- Front half of a toy robot's body; gearbox, arms, head and a chest lens mount on it.
- Datum: floor under the robot's middle; x across, y rearward from the seam, z up; mm.
- Back shell meets it at y = 0; screws from behind at (±33, -7, 75.4) and on the shoulder axes.
- Arms turn 90° about (±42, 103.6): discs 23.4 across, 5.8 thick, centred on the seam, bore 5.05.
- Leg struts, 6.2 thick, leave below z = 69, outward from x = ±16.5.
- Gearbox screws at (±13, -15, 57.5) and (±18, -16.5, 110).
- All are 2.3 x 8 tapping screws; each boss's end enters its mate by 1.2 mm, and the screw's head lies 1.6 mm behind that end.
- Lens from behind: corners (±16.6, 78), (±26.3, 86.5), (±26.3, 96), (±18, 103.3); flange 1.2 thick, 2.4 mm holes at (±11, 74.6) and (±11, 106.7).
- Head's floor, z = 119.35 to 120.95, closes round the neck through a 24.2 x 18.2 opening; eleven 0.8 mm wires pass inside.
- Tests: 90 N along an arm, 67 N across a foot.
- 200,000 a year.

Everything but the head mounts from behind, so this is an open shell in injection-moulded ABS, 1.6 mm thick and 2.35 mm across the raised chest plate, that draws along y and shows no screws.

Each arm turns on a post moulded into the shoulder cap, 4.6 mm at its tip. It crosses the seam to y = 4.3, where the back shell can hold its end too, so a pull on the arm doesn't load it as a cantilever. A 6.8 mm shoulder at y = -3 leaves 0.1 mm in front of the arm's disc, and the back shell leaves 0.2 mm behind it: 0.3 mm of play.

The slots for arms and struts are half openings in the rim, 3.1 and 3.4 mm deep. Their edges lean 4°, because the mould shuts there. Half the neck's core, with a flange 2.5 mm wide, stands on top for the head to close round.

Gearbox and waist screws bite in 4.6 mm bosses with 0.8 mm fillets at their feet. Four 2.2 mm studs are melted over the lens's flange, which saves four screws. A melted head, 3.8 mm across and 1.6 mm high, takes 18 mm³. A stud that stood only as high as its head would hold 6 mm³, a third of that, so each stands 5 mm behind the flange, 2.2 mm thick there, and holds 18 mm³. The program draws the studs as moulded, before the lens goes on.

The part in build123d (millimetres):

```python
"""Torso front."""

import math
from functools import cache
from itertools import accumulate
from build123d import *

WALL = 1.6
DRAFT = 1  # degrees, on walls
RIB_DRAFT = 0.6  # degrees, on ribs and bosses
SHUT_DRAFT = 4  # degrees, on the edges of openings, where the mould's halves shut on each other
FILLET, RIB_FILLET = WALL / 2, WALL / 4  # in the inside corners of walls and bosses, and round the neck's core
GATE_RELIEF = 0.6  # room for the scar of a gate, which stands up to 0.5 proud
PLAY = 0.2  # round the lens in its window
PILOT_D = 1.84
BOSS_D = 4.6
SOCKET = 1.2
STUD_D, STUD_L, STUD_HEAD_D = 2.2, 5, 3.8  # heat stakes: thickness at the lens's flange, length behind it to fill the head, and the melted head's width
FLANGE_T = 1.2
LENS_ROOT = 14  # from the seam to where the drafted sides of a lens begin
NECK_D = 30
NECK_GATE_X, NECK_GATE = 17.5, (4, 1.2)  # each head shell is fed under its neck: place, width and depth
TORSO = [(43.2, 2.6, 2.1), (43.9, 9.5, 7.5), (46, 17, 13.5), (49.5, 23.5, 19), (54.5, 29.5, 24), (60.5, 34.3, 27.8), (67, 37.5, 30.4), (74.5, 39.5, 32),
         (82, 40.2, 32.7), (90, 39.6, 32.7), (98, 37.9, 32.2), (105, 35.9, 31.1), (111, 33.8, 28.8), (115.4, 31, 25.4), (118, 27.9, 21.5), (119.3, 24.8, 17.8)]
TORSO_FULLNESS, BACK_DEPTH = 2.4, 0.84  # the back is flatter than the chest
TORSO_TOP = TORSO[-1][0]
PLATE = [(7, 49), (12, 52), (16.5, 57.5), (19.5, 66), (20.6, 74.6), (28, 77), (44, 86), (44, 110), (31.5, 110.8), (24.5, 112), (18.6, 112.3), (13.5, 108.7)]
PLATE_RISE = 1.1
COLLAR, COLLAR_SINK = [(13, 115.6), (17, 121)], 0.4
CHEST = [(16.6, 78), (26.3, 86.5), (26.3, 96), (18, 103.3)]
DISH_D, DISH_PITCH, DISH_Z, DISH_SINK = 7, 11.5, 71, 0.5  # three shallow dishes under the lens
CHEST_STUDS = [(11, 106.7), (-11, 106.7), (11, 74.6), (-11, 74.6)]
SPIGOT_W, SPIGOT_D, SPIGOT_LIP = 24, 18, 2.5  # the neck's core
SHOULDER = (42, 103.6)
CAP_R, CAP_RIM_Y, CAP_TOP_Y = 11.7, 7.8, 12.5
SLOT_Y, HIP_SLOT_Y = 3.1, 3.4  # half the width of the slots for arms and for legs
HIP_SLOT_X, HIP_SLOT_Z = 16.5, 69
WAIST_SCREW = (33, -7, 75.4)
CHASSIS_SCREWS = [(13, -15, 57.5), (18, -16.5, 110)]
DISC_T = 2.9  # half the thickness of an arm's disc


def tan(degrees):
    return math.tan(math.radians(degrees))


def both_sides(points):
    """The points and their mirror images across x = 0."""
    return [(side * p[0], *p[1:]) for p in points for side in (1, -1)]


def symmetric(half):
    """A whole outline from its +x half."""
    return [*half, *[(-x, z) for x, z in reversed(half)]]


def outline(points, corner=0):
    area = sum(a[0] * b[1] - b[0] * a[1] for a, b in zip(points, [*points[1:], points[0]]))
    with BuildSketch() as sketch:
        Polygon(*(points if area > 0 else points[::-1]), align=None)
        if corner:
            fillet(sketch.vertices(), corner)
    return sketch.face()


def panel(u0, u1, v0, v1, corner=0):
    return outline([(u0, v0), (u1, v0), (u1, v1), (u0, v1)], corner)


def disc(centre, d):
    return Pos(*centre) * Face(Wire.make_circle(d / 2))


def grown(face, by):
    return Face(face.outer_wire().offset_2d(by, kind=Kind.ARC if by > 0 else Kind.INTERSECTION))


def prism(face, start, stop, draft=0):
    """The face, which has its true size at z = start, drawn out to z = stop; draft narrows it on the way."""
    way = Vector(0, 0, abs(stop - start))
    face = face if face.normal_at().Z > 0 else -face
    solid = Solid.extrude_taper(face, way, draft) if draft else Solid.extrude(face, way)
    return Pos(0, 0, start) * (solid if stop > start else solid.mirror(Plane.XY))


def along_y(face, start, stop, draft=0):
    """A prism of an outline (x, z) in the front view."""
    return Plane.XZ.location * prism(face, -start, -stop, draft)


def block(x0, x1, y0, y1, z0, z1):
    return Solid.make_box(abs(x1 - x0), abs(y1 - y0), abs(z1 - z0), Plane((min(x0, x1), min(y0, y1), min(z0, z1))))


def turned(points):
    """A solid of revolution about z from its profile (radius, z)."""
    return Solid.revolve(Plane.XZ.location * outline(points), 360, Axis.Z)


def peg(d, tip, root, draft=RIB_DRAFT):
    """A round post on the z axis, d across at its tip and wider toward its root."""
    return turned([(0, tip), (d / 2, tip), (d / 2 + abs(root - tip) * tan(draft), root), (0, root)])


def to_back(x, y, z):
    return Pos(x, y, z) * Rot(-90, 0, 0)


def to_front(x, y, z):
    return Pos(x, y, z) * Rot(90, 0, 0)


def boss(length):
    """A screw boss with its tip on z = 0; the screw comes from +z."""
    return peg(BOSS_D, 0, -length)


def post(length):
    """A screw boss that something turns or slides on."""
    return turned([(0, 0), (BOSS_D / 2 - 0.3, 0), (BOSS_D / 2, -0.3), (BOSS_D / 2 + length * tan(RIB_DRAFT), -length), (0, -length)])


def pilot(depth, d=PILOT_D):
    return turned([(0, 0.5), (d / 2 + 0.25, 0.5), (d / 2 + 0.25, 0), (d / 2, -0.4), (d / 2 - (depth - 0.4) * tan(RIB_DRAFT), -depth), (0, -depth)])


def arch(z, a0, a1, height, fullness, tilt):
    """Half a superellipse at height z, from y = a0 to a1 at the parting, out to x = height. It leans in for draft, and begins just past x = 0."""
    middle, half, rise = (a0 + a1) / 2, (a1 - a0) / 2, height + OVERRUN
    lean = min(tan(1.5) * rise, half / 2)
    fine = []
    for k in range(121):
        turn = k * math.pi / 120
        up = abs(math.sin(turn)) ** (2 / fullness) if 0 < k < 120 else 0
        across = math.copysign(abs(math.cos(turn)) ** (2 / fullness), math.cos(turn))
        fine.append((rise * up - OVERRUN, middle + (half - lean * up) * across))
    run = [0, *accumulate(math.dist(a, b) for a, b in zip(fine, fine[1:]))]
    spans = 16 if fullness > 2.9 else 12
    points = [[between(list(zip(run, column)), run[-1] * k / spans) for column in zip(*fine)] for k in range(spans + 1)]
    points = [Vector(x, y, z + tilt * x) for x, y in points]
    ends = [Vector(way * rise, -lean, way * tilt * rise).normalized() * (run[-1] / spans) for way in (1, -1)]
    return Wire([Edge.make_spline(points, ends, parameters=list(range(spans + 1)), scale=False), Edge.make_line(points[-1], points[0])])


def half_body(rows, past=0, rise=RIB_DRAFT):
    """A smooth half body on the +x side through rows (z, y0, y1, height, fullness); its flat bottom and top are drafted."""
    tilts = [tan(rise), *[0] * (len(rows) - 2), -tan(DRAFT)]
    return Solid.make_loft([arch(*row, tilt) for row, tilt in zip(rows, tilts)]).split(Plane.YZ.offset(-past))


def between(table, at):
    """The second column of a table where its first is at."""
    (a0, v0), (a1, v1) = next((pair for pair in zip(table, table[1:]) if at <= pair[1][0]), table[-2:])
    return v0 + (v1 - v0) * (at - a0) / (a1 - a0)


def fitted(features, wall_middle, side):
    """Bosses and ribs, cut off in the middle of the wall of a half shell that lies in the block side."""
    outside = side - wall_middle
    return [max((feature - outside).solids(), key=lambda solid: solid.volume) for feature in features]


def inside_corners(edges):
    """Those edges of the piece in hand in which two faces meet in a sharp inside corner."""
    chosen, sides = set(edges), {}
    for face in faces():
        for edge in face.edges():
            if edge in chosen:
                sides.setdefault(edge, []).append((face.normal_at(edge @ 0.5), edge % 0.5))
    return [edge for edge, pair in sides.items() if len(pair) == 2 and pair[0][0].cross(pair[1][0]).dot(pair[0][1]) < -0.2]


OVERRUN = 0.6
FRONT = block(-90, 90, -90, 0, -90, 150)


@cache
def torso_skin(inset=0, back=False):
    """Half the torso; with an inset it reaches past the seam."""
    low, high = TORSO[0][0], TORSO_TOP
    middle, width, depth = (low + high) / 2, max(row[1] for row in TORSO), max(row[2] for row in TORSO) * (BACK_DEPTH if back else 1)
    rows = []
    for z, w, d in TORSO:
        w, d = w * (1 - inset / width), d * (BACK_DEPTH if back else 1) * (1 - inset / depth)
        rows.append((middle + (z - middle) * (1 - 2 * inset / (high - low)), -w, w, d, TORSO_FULLNESS))
    return Rot(0, 0, 90 if back else -90) * half_body(rows, 0.4 * bool(inset))


def cap(side, inset=0):
    """The front dome of a shoulder."""
    r, top = CAP_R - inset, CAP_TOP_Y - inset
    with BuildPart() as dome:
        with BuildSketch(Plane.XZ) as profile:
            with BuildLine():
                Polyline((0, top), (0, 1), (r + 0.1, 1), (r, CAP_RIM_Y - inset / 2), (r - 0.8, CAP_RIM_Y + 0.6 - inset / 2))
                TangentArc((0, top), (r - 0.8, CAP_RIM_Y + 0.6 - inset / 2), tangent=(1, 0))
            make_face()
            if inset:
                fillet(profile.vertices().sort_by_distance((r, CAP_RIM_Y - inset / 2, 0))[0], WALL)
        revolve(axis=Axis.Z)
    return to_front(side * SHOULDER[0], 0, SHOULDER[1]) * Rot(0, 0, 90 + 90 * side) * dome.solid()


def lens_window(face, draft=RIB_DRAFT):
    """The opening for a lens that goes in from behind."""
    return along_y(grown(face, PLAY), -LENS_ROOT, -45, draft)


def stakes(places, seat, back, middle):
    """For a lens that is heat-staked behind a front shell: the pads with their studs, as moulded."""
    studs = []
    for x, z in places:
        y = back.find_intersection_points(Axis((x, -60, z), (0, 1, 0)))[0][0].Y
        end = y + STUD_L
        pad = to_back(x, end, z) * peg(STUD_HEAD_D + 0.4, 0, -14) - seat
        studs.append(pad + to_back(x, end, z) * peg(STUD_D - 2 * STUD_L * tan(RIB_DRAFT), 0, -13))
    return fitted(studs, middle, FRONT)


SPIGOT_TOP = TORSO_TOP + 2 * WALL + 0.35


def spigot(inset=0):
    """The neck's core with the flange that the head closes round, on the front shell."""
    half, flange_z = SPIGOT_W / 2, TORSO_TOP + WALL + 0.15
    if inset:
        return along_y(panel(inset - half, half - inset, TORSO_TOP - 4, flange_z + 4), 0.4, inset - SPIGOT_D / 2, SHUT_DRAFT)
    core = along_y(panel(-half, half, TORSO_TOP - 1.4, flange_z + 1.4), 0, -SPIGOT_D / 2, SHUT_DRAFT)
    return core + along_y(panel(-half - SPIGOT_LIP, half + SPIGOT_LIP, flange_z, SPIGOT_TOP), 0, -SPIGOT_D / 2 - SPIGOT_LIP, DRAFT)


def seam_notches(back):
    """Where arms and legs pass through the seam, and, hidden under the neck, the room for the head's gate scars. All widen toward the seam."""
    notches = [*[(disc(at, 2 * CAP_R + 0.8), SLOT_Y) for at in both_sides([SHOULDER])], *[(panel(side * HIP_SLOT_X, side * 45, 35, HIP_SLOT_Z), HIP_SLOT_Y) for side in (1, -1)]]
    half, depth = NECK_GATE[0] / 2 + GATE_RELIEF, NECK_GATE[1] + GATE_RELIEF
    notches.append((panel(NECK_GATE_X - half, NECK_GATE_X + half, TORSO_TOP - GATE_RELIEF + 0.1, TORSO_TOP + 0.5), depth))
    return [along_y(face, depth if back else -depth, 0, -SHUT_DRAFT) for face, depth in notches]


def neck_roots(edges):
    """The corners of the neck's core with the torso and with its flange."""
    return [edge for edge in inside_corners(edges) if all(abs(end.X) < SPIGOT_W / 2 + 0.1 and abs(end.Y) < SPIGOT_D / 2 + 0.1 and end.Z > TORSO_TOP - 0.5 for end in edge.vertices())]


def torso_fittings(inset, back):
    """Shoulder caps and neck core of a shell, or the room inside them."""
    solids = [*[cap(side, inset) & Pos(0, 0.4 * bool(inset), 0) * FRONT for side in (1, -1)], spigot(inset)]
    return [solid.mirror(Plane.XZ) for solid in solids] if back else solids


def chest_outline():
    return outline(symmetric(CHEST), 2)


def chest_seat(behind=0):
    return Pos(0, 0.1 + behind, 0) * torso_skin(WALL)


@cache
def chest_stakes():
    return stakes(CHEST_STUDS, chest_seat(), chest_seat(FLANGE_T + 0.1), torso_skin(WALL / 2))


SHOULDER_SCREW = (SHOULDER[0], SLOT_Y + SOCKET, SHOULDER[1])


@cache
def torso_front_moulding():
    joints = [to_back(*at) for at in both_sides([WAIST_SCREW, *CHASSIS_SCREWS])]
    pivots = [to_back(*at) for at in both_sides([SHOULDER_SCREW])]
    with BuildPart() as shell:
        add(torso_skin())
        add(Pos(0, -PLATE_RISE, 0) * torso_skin(0.35) & along_y(outline(symmetric(PLATE)), -2, -45))
        add([along_y(disc((DISH_PITCH * k, DISH_Z), DISH_D), -20, -45) - Pos(0, DISH_SINK - PLATE_RISE, 0) * torso_skin(0.35) for k in (-1, 0, 1)], mode=Mode.SUBTRACT)
        add(along_y(outline(symmetric(COLLAR)), 2 - NECK_D / 2, -45) - Pos(0, COLLAR_SINK, -COLLAR_SINK) * torso_skin(), mode=Mode.SUBTRACT)
        add(torso_fittings(0, False))
        fillet(neck_roots(shell.edges()), RIB_FILLET)
        add(torso_skin(WALL), mode=Mode.SUBTRACT)
        add(torso_fittings(WALL, False), mode=Mode.SUBTRACT)
        add([*seam_notches(False), lens_window(chest_outline())], mode=Mode.SUBTRACT)
        add(fitted([place * boss(20) for place in joints], torso_skin(WALL / 2), FRONT))
        fillet(inside_corners(shell.edges(Select.NEW)), FILLET)
        add([place * (post(10) + peg(6.8, -SHOULDER_SCREW[1] - DISC_T - 0.1, 1.2 - SHOULDER_SCREW[1] - CAP_TOP_Y)) for place in pivots])  # the arm turns on the post and bears on its shoulder
        fillet(inside_corners(shell.edges(Select.NEW)), FILLET)
        add(chest_stakes())
        add([*[place * pilot(depth) for place, depth in zip(joints, (9.5, 9.5, 7.2, 7.2, 7.2, 7.2))], *[place * pilot(14) for place in pivots]], mode=Mode.SUBTRACT)
    return shell.part


result = torso_front_moulding()
```
